This piece carries a robot arm on a reducer's output. Depths run inward from the arm plate's face (0).
- Arm plate: flat, closed; 14 mm spigot up to 8 mm long; eight M6 screws on a 32 mm circle, from 0°; O-ring 40.64 x 1.14 mm.
- Shaft seal with a 45 mm lip, between 1.3 and 5.3.
- Crossed rollers, 5 mm, on a 50 mm circle at 10.5. This piece is their front inner race; a separate rear race meets it at 11.1. The fixed ring's bore is 51 mm.
- Rear race (to 16.5) and gear cup (to 19.5) have 14 mm H7 bores and need centring. The clamp ring behind them (to 22) has a 14.1 mm bore.
- From behind: eight M5 screws on 24 mm, from 22.5°, ending at 2; from the front, four 3 mm pins on 19 mm, from 45°, driven in to 3.5.
- A key and an 8.5 mm screw head must pass along the axis.
- 98 N m; 5.8 kN at the face. 5,000 a year.

Race, seal track and centring spigot all have to run true to one another, so they are one piece of 100Cr6, turned from bar and ground together. Only the cone and the seal track are induction hardened, which leaves the threads in soft steel.

The cone lies at 45° and rises to a 49 mm shoulder, 1 mm inside the fixed ring. Behind it a 14.02 mm spigot takes the rear race and the cup in a light press fit. Small reliefs beside spigot, track and bore let the wheel reach the corners.

The load's bore is 14 mm and 8.5 mm deep, then goes on at 10 mm for the key and screw head. M6 threads are 9 mm deep, one and a half diameters; their drill holes run through to the rear race, which shuts them. The M5 screws grip over 9.1 mm. Between M5 and M6 threads 1.2 mm of steel remains. The face groove is 0.9 mm deep and squeezes the O-ring by 21%.

The model, in FreeCAD:

```python
"""Output flange. Carries the front cone of the inner raceway, and the spigot that centres race ring, cup and clamp ring.

Lengths run along the axis toward the arm plate, whose face is at 38: a depth in the brief is 38 less the length here."""

import math
import FreeCAD as App
import Part
from FreeCAD import Vector

LEAD = 0.3  # lead-in of small seats
SINK = 0.2  # chamfer at the mouth of a hole
DRILL_POINT = 140
PITCH = {3: 0.5, 5: 0.8, 6: 1.0}  # metric coarse threads
CENTRING_OVER = 0.02  # light press of the spigot in the bores of race ring and cup
RACE_D, RACE_Z = 50, 27.5
ROLLER_D = 5
RACE_GAP = 0.5  # from the roller circle to each ring's shoulder
RACE_V = ROLLER_D / math.sqrt(2)  # from the roller circle to the apex of each groove
RELIEF_W = 1.2
SPLIT_Z = RACE_Z - RELIEF_W / 2  # the race ring's face is ground to suit its set, and so gives the preload
OUTPUT_D, OUTPUT_Z = 45, 38
OUTPUT_BORE, OUTPUT_BORE_Z = 14, 29.5  # H7, centres the load
ACCESS_BORE = 10  # lets a key reach the motor's end screw; the load's flange shuts it on the face O-ring
SHOULDER_Z = 32
UNDERCUT_R, UNDERCUT_H = 0.5, 0.2  # grinding reliefs behind seal track, spigot and bore
OUTPUT_PCD, OUTPUT_N, OUTPUT_THREAD = 32, 8, 6
OUTPUT_THREAD_H = 9  # the holes run through, and the race ring shuts them
FACE_GROOVE_D, FACE_GROOVE_W, FACE_GROOVE_H = 40.4, 1.5, 0.9  # for the user's O-ring 40.64 x 1.14: squeezed 21%, groove filled to 76%
CUP_SCREW_PCD, CUP_SCREW_N, CUP_SCREW_D = 24, 8, 5
CUP_PIN_PCD, CUP_PIN_N = 19, 4
PIN_D = 3
CUP_SEAT = 14  # H7 bore of race ring and cup
CUP_SPIGOT_D, CUP_SPIGOT_Z = CUP_SEAT + CENTRING_OVER, 16.5  # n6, ground with the raceway


def half_section(*corners):
    """A face to revolve, through corners given as (diameter, length)."""
    points = [Vector(d / 2, 0, z) for d, z in corners]
    return Part.Face(Part.makePolygon(points + points[:1]))


def turned(section):
    """The solid that a half section sweeps about the axis."""
    swept = section.revolve(Vector(0, 0, 0), Vector(0, 0, 1), 360)
    return Part.makeSolid(swept.Shells[0])


def rims(part, *places):
    """The round edges at (diameter, length)."""
    circles = [e for e in part.Edges if isinstance(e.Curve, Part.Circle)]
    return [e for e in circles for d, z in places if abs(2 * e.Curve.Radius - d) < 1e-4 and (e.Curve.Center - Vector(0, 0, z)).Length < 1e-4]


def polar(shape, pcd, n, start=0):
    """Copies of a shape, evenly spaced on a pitch circle."""
    first = shape.translated(Vector(pcd / 2, 0, 0))
    return [first.rotated(Vector(0, 0, 0), Vector(0, 0, 1), start + i * 360 / n) for i in range(n)]


def through_hole(d, z0, z1):
    """What a through hole takes away, with both mouths chamfered."""
    mouth = d + 2 * SINK
    return turned(half_section((0, z0), (mouth, z0), (d, z0 + SINK), (d, z1 - SINK), (mouth, z1), (0, z1)))


def blind_thread(d, top, thread_h, drill_h):
    """What a hole that is tapped part of its way takes away, down from top."""
    core = d - PITCH[d]
    tip = top - drill_h - core / 2 / math.tan(math.radians(DRILL_POINT / 2))
    return turned(half_section((0, top), (d + 2 * SINK, top), (d, top - SINK), (d, top - thread_h), (core, top - thread_h), (core, top - drill_h), (0, tip)))


def inner_flank(side):
    """Ends of one cone of the inner raceway, from the split to the shoulder: side 1 on the output flange, -1 on the race ring."""
    return [(RACE_D - 2 * (RACE_V - side * (z - RACE_Z)), z) for z in (SPLIT_Z, RACE_Z + side * (RACE_V - RACE_GAP))]


shoulder, groove_out = RACE_D - 2 * RACE_GAP, FACE_GROOVE_D + 2 * FACE_GROOVE_W
floor, neck, waist = OUTPUT_Z - FACE_GROOVE_H, OUTPUT_D - 2 * UNDERCUT_H, CUP_SPIGOT_D - 2 * UNDERCUT_H
flange = turned(half_section(
    (ACCESS_BORE, CUP_SPIGOT_Z), (CUP_SPIGOT_D, CUP_SPIGOT_Z), (CUP_SPIGOT_D, SPLIT_Z - 2 * UNDERCUT_R - UNDERCUT_H), (waist, SPLIT_Z - 2 * UNDERCUT_R),
    (waist, SPLIT_Z), *inner_flank(1), (shoulder, SHOULDER_Z), (neck, SHOULDER_Z), (neck, SHOULDER_Z + 2 * UNDERCUT_R),
    (OUTPUT_D, SHOULDER_Z + 2 * UNDERCUT_R + UNDERCUT_H), (OUTPUT_D, OUTPUT_Z), (OUTPUT_BORE, OUTPUT_Z), (OUTPUT_BORE, OUTPUT_BORE_Z + RELIEF_W),
    (OUTPUT_BORE + 2 * UNDERCUT_H, OUTPUT_BORE_Z + RELIEF_W), (OUTPUT_BORE + 2 * UNDERCUT_H, OUTPUT_BORE_Z), (ACCESS_BORE, OUTPUT_BORE_Z)))
flange = flange.makeFillet(UNDERCUT_R, rims(flange, (neck, SHOULDER_Z), (waist, SPLIT_Z)))
flange = flange.makeChamfer(LEAD, rims(flange, (CUP_SPIGOT_D, CUP_SPIGOT_Z), (ACCESS_BORE, CUP_SPIGOT_Z), (shoulder, SHOULDER_Z), (OUTPUT_D, OUTPUT_Z), (OUTPUT_BORE, OUTPUT_Z)))
flange = flange.cut(turned(half_section((FACE_GROOVE_D, floor), (groove_out, floor), (groove_out, OUTPUT_Z), (FACE_GROOVE_D, OUTPUT_Z))))
flange = flange.cut(polar(blind_thread(OUTPUT_THREAD, OUTPUT_Z, OUTPUT_THREAD_H, OUTPUT_Z - SPLIT_Z + 1), OUTPUT_PCD, OUTPUT_N))
flange = flange.cut(polar(through_hole(CUP_SCREW_D, SPLIT_Z, OUTPUT_Z), CUP_SCREW_PCD, CUP_SCREW_N, 180 / CUP_SCREW_N))
flange = flange.cut(polar(through_hole(PIN_D, SPLIT_Z, OUTPUT_Z), CUP_PIN_PCD, CUP_PIN_N, 180 / CUP_PIN_N))

result = flange
Part.show(result)
```
